- A shelf round the front end of a vehicle frame; it carries the tops of the skirts, a scanner and a switch.
- Datum: vehicle centre, front towards -x. The frame's outer faces are at x = -1200 and y = ±800; the shelf goes under its beams, which are 50.8 wide.
- Skirt inner faces: x = -1298.1 and y = ±898.1, with 45 degree corners 53.9 long each way. Their M5 screws sit 4.8 below the beams, at y = ±140, ±420, ±700 and x = -1180, -920, -660.
- The door openings begin at x = -598.
- Scanner bracket: M5 at (-1169, -877) and (-1277, -769), its lead at (-1223, -823). Switch: 22.5 hole at (-645, -868).
- A 15.9 plate welded below carries a jack at (-1100, ±840), flange 100 wide, up to 30 kN upward.
- 20 a year, indoors.

One U-shaped plate does all of this, laser-cut from 9.53 mm S355. It laps 25 mm under the beams for welding and reaches out to the skirts, so its arms are 123 mm wide. The ends stop at x = -604, clear of the doors, and the inner corners have 15 mm radii.

The thickness comes from the skirt screws, which enter the plate's edge: an M5 thread leaves 2.3 mm of steel above and below. The twelve edge holes are blind, 14 mm deep.

The jack pushes 40 mm outside the beam, 30 x 0.04 = 1.2 kN m. Shared by thickness cubed, the plate below takes 82 % and the ledge 18 %. Over the flange's 100 mm width that is about 140 MPa here.

All threads are tapped in a jig after welding, so that distortion of the frame doesn't shift the skirts. A 12 mm hole passes the scanner's lead.

The part in FreeCAD (millimetres):

```python
"""Front ledge. x and y are from the vehicle's centre; z = 0 is the plate's underside, and z points up."""

import FreeCAD as App
import Part
from FreeCAD import Vector

PITCH = {3: 0.5, 4: 0.7, 5: 0.8, 6: 1, 8: 1.25, 10: 1.5, 12: 1.75, 16: 2, 20: 2.5, 24: 3}  # ISO 261 coarse
CORE = {3: 2.5, 4: 3.3, 5: 4.2, 6: 5, 8: 6.8, 10: 8.5, 12: 10.2, 16: 14, 20: 17.5, 24: 21}
X, Y, Z = Vector(1, 0, 0), Vector(0, 1, 0), Vector(0, 0, 1)

LENGTH, WIDTH, CORNER = 2600, 1800, 55
SHEET = 1.9
PLATE = 9.53
WAIST_X, WAIST_Y = LENGTH / 2 - 100, WIDTH / 2 - 100
DOOR_GAP = 598
LEDGE_END = DOOR_GAP + 6
LEDGE_LAP = 25
END_SCREWS = [280 * k - 700 for k in range(6)]
SIDE_SCREWS = (-1180, -920, -660)
PANEL_HOLE = 22.5
BRACKET = (128, 40, 42)  # scanner bracket: wide, deep, high
SCANNER_BACK = 70
LEAD_HOLE = 12
ISOLATOR = (-645, -868)
FRONT_CORNER = App.Placement(Vector(-LENGTH / 2 + CORNER / 2, -WIDTH / 2 + CORNER / 2, 0), App.Rotation(Z, -45))  # its -y points out of the chamfer
SCANNER_AT = FRONT_CORNER * App.Placement(Vector(0, SCANNER_BACK, 0), App.Rotation())
END_HOLES = [(Vector(-LENGTH / 2 + SHEET, y, PLATE / 2), X * -1) for y in END_SCREWS]
SIDE_HOLES = [(Vector(x, s * (WIDTH / 2 - SHEET), PLATE / 2), Y * s) for x in SIDE_SCREWS for s in (-1, 1)]
BRACKET_FEET = [(s * (BRACKET[0] / 2 + 12), 0) for s in (-1, 1)]


def blind_tap(point, way, d, depth):
    """A tapped hole with its drill's shoulder and tip; way points out of its mouth."""
    into = way * -1
    r = CORE[d] / 2
    shoulder = 2 * PITCH[d]
    thread = Part.makeCylinder(d / 2, depth, point, into)
    core = Part.makeCylinder(r, shoulder, point + into * depth, into)
    tip = Part.makeCone(r, 0, 0.6 * r, point + into * (depth + shoulder), into)
    return thread.fuse([core, tip]).removeSplitter()


def through_hole(d, x, y):
    return Part.makeCylinder(d / 2, PLATE + 2, Vector(x, y, -1))


lap = LEDGE_LAP

x, y, u, v, c = SHEET - LENGTH / 2, WIDTH / 2 - SHEET, lap - WAIST_X, WAIST_Y - lap, CORNER - 0.5
half = [(-LEDGE_END, v), (-LEDGE_END, y), (x + c, y), (x, y - c)]
points = [(u, v), *half, *[(a, -b) for a, b in half[::-1]], (u, -v)]
profile = Part.makePolygon([Vector(a, b, 0) for a, b in points + points[:1]])
ledge = Part.Face(profile).extrude(Vector(0, 0, PLATE))

inner_corners = [e for e in ledge.Edges if abs(e.Length - PLATE) < 1e-6 and abs(e.CenterOfMass.x - u) < 0.1]
ledge = ledge.makeFillet(15, inner_corners)

cuts = [
    through_hole(LEAD_HOLE, SCANNER_AT.Base.x, SCANNER_AT.Base.y),
    through_hole(PANEL_HOLE, *ISOLATOR),
]
for a, b in BRACKET_FEET:
    foot = SCANNER_AT.multVec(Vector(a, b, 0))
    cuts.append(through_hole(5, foot.x, foot.y))
for point, way in END_HOLES + SIDE_HOLES:
    cuts.append(blind_tap(point, way, 5, 14))

result = ledge.cut(cuts)
Part.show(result)
```
